- Limits the swing of a gate rod that holds back a tube and releases it.
- Datum: centre of the 20 mm wide rear face of an upright post. Two pilot holes for 2.9 mm screws lie 7 mm above and below it.
- Rod: 5 mm thick, along the direction of travel, level with the datum. At rest its axis is 28 mm from the datum toward the spindles. It swings 9.9 mm toward the post and must be stopped at both ends.
- A spring of about 1 N returns it, four times a second.
- Both stops must shift together by at least 1.5 mm either way, to set how far the rod lies under the tube.
- The rod and post are already in place when this piece goes on.
- 200 a year.

Both stops sit in one piece, so the swing stays fixed while the whole piece shifts. A round eye does it: 5 mm of rod and 9.9 mm of swing make it 14.9 mm across, and its two sides are the stops.

The rod is already there, so the eye has to be open. A 5.5 mm gap at the top lets the fork come up from below over the rod. Rod and stops meet at mid-height, well away from the gap.

The forces are tiny, so 2 mm sheet is plenty, with a rim about 2.5 mm wide and an arm 8 mm high to the foot. Stainless 304 has no paint for the rod to wear off. The shape is a flat laser cut.

The two screw slots are level and let the fork slide 2 mm each way on the post.

CAD program (CadQuery, mm):

```python
"""Gate fork. The two sides of its open eye are the gate's stops; its slots set how far the rod lies under the first tube.

The sketch's x and y are the trolley's y and z: x runs from the spindles toward the post, y runs up, and the face at z = 0 lies on the post.
The brief's datum is at (-130, 864.1, 0).
"""

import math
import cadquery as cq

BOTH = (-1, 1)  # working side, aisle side


def sin(degrees):
    return math.sin(math.radians(degrees))


def cos(degrees):
    return math.cos(math.radians(degrees))


CLEAR = {3: 3.4, 4: 4.5, 5: 5.5, 6: 6.6, 8: 9, 10: 11}
TUBE = 20
WIDTH = 280
OUTER, MIDDLE, INNER = WIDTH / 2, WIDTH / 2 - TUBE / 2, WIDTH / 2 - TUBE  # y of a side frame's faces and middle
KNEE_POST_X = 566
SHEET_T = 2
ROD_D = 5
GATE_AT = cq.Vector(452, -158, 779)
GATE_SWING = 4.5
FORK_X = KNEE_POST_X + TUBE / 2
GATE_ROD = [(5, 0, 14), (22, 0, 14), (106, 0, 85), (132, 0, 85), (149.5, -35, 67), (167, -35, 67), (170, -35, 79)]
GATE_Z = GATE_AT.z + 0.1 + GATE_ROD[2][2]
FORK_SCREWS = [(-MIDDLE, GATE_Z + s * 7) for s in BOTH]

z, outer = GATE_Z, GATE_AT.y - ROD_D / 2
inner = GATE_AT.y + ((FORK_X + SHEET_T - GATE_AT.x) * sin(GATE_SWING) + ROD_D / 2) / cos(GATE_SWING)
middle = (outer + inner) / 2

plate = (
    cq.Workplane("XY", origin=(1 - OUTER, z - 12, 0))
    .box(OUTER - INNER - 3, 24, SHEET_T, centered=False)
    .edges("|Z")
    .fillet(2)
)
arm = cq.Workplane("XY", origin=(middle, z - 4, 0)).box(-MIDDLE - middle, 8, SHEET_T, centered=False)
eye = cq.Workplane("XY", origin=(middle, z, 0)).circle(10).extrude(SHEET_T)

bore = cq.Workplane("XY", origin=(middle, z, 0)).circle((inner - outer) / 2).extrude(SHEET_T)
mouth = cq.Workplane("XY", origin=(middle, z + 6, 0)).slot2D(12 + ROD_D + 0.5, ROD_D + 0.5, 90).extrude(SHEET_T)
screw_slots = cq.Workplane("XY").pushPoints(FORK_SCREWS).slot2D(4 + CLEAR[3], CLEAR[3]).extrude(SHEET_T)

result = plate.union(arm).union(eye).cut(bore).cut(mouth).cut(screw_slots)
```
